This is the bar a user pushes down to tension a band saw's blade and lifts to slacken it. It joins a steel cam to a rubber-like grip.

Measure from the cam's end face, outward along the bar.

- The cam has an M10 thread 13 mm deep, with free room behind it to 19 mm. Its pivot lies 45 mm behind the face. A lock nut 8.4 mm high sits against the face.
- The grip is 92 mm long, with a closed socket 68 mm deep and 9.6 mm across that must hold by its own squeeze.
- A plastic wheel cover runs beside the bar, 20 mm away, as far as 93 mm from the face with the bar down. The bar lifts by 50°, and the cover's round shoulder then reaches 113 mm. At least 75 mm of the grip must stand out beyond it.

Turning the cam takes an estimated 20 N m, still to be tested. Keep the hand force at the grip's middle below 120 N. We need 3,000 a year, for dry, dusty rooms.

Hand force and the cover's edge set the length. The bar ends 165 mm from the cam's face, which puts the grip between 97 and 189 mm: with the bar down, all 92 mm of it stands clear of the cover, and with the bar lifted 189 - 113 = 76 mm does. A bar that ended at 150 mm would still keep the hand force below 120 N, but would leave only 61 mm clear when lifted, 14 mm too little. The hand works 45 + 143 = 188 mm from the pivot, and 20 N m takes about 106 N.

That force bends the bar hardest at the thread's root, 8.16 mm across, at the cam's face: 106 x 143 x 32 / (π x 8.16³) = 284 MPa. Mild steel with a yield of 235 MPa would bend there, so I use 42CrMo4 bar, bought quenched and tempered, which bears this easily. The bar is 165 + 18 = 183 mm long overall.

A straight 10 mm bar suits both ends. It fills the M10 thread and stretches the 9.6 mm socket by 0.4 mm, so the grip needs no glue. The lathe only cuts the thread and the 1 mm chamfers. The thread is 28 mm long: 18 mm in the cam, the rest for the nut. Blackening protects it in a dry room.

The part in FreeCAD (millimetres):

```python
"""Release lever."""

import FreeCAD as App
import Part
from FreeCAD import Vector

LEVER_LENGTH = 165  # from the cam's face; keeps enough of the grip clear of the cover when lifted
LEVER_D, LEVER_THREAD = 10, (-18, 10)

lever = Part.makeCylinder(LEVER_D / 2, LEVER_LENGTH - LEVER_THREAD[0], Vector(0, 0, LEVER_THREAD[0]))
lever = lever.makeChamfer(1, [e for e in lever.Edges if isinstance(e.Curve, Part.Circle)])

result = lever
Part.show(result)
```
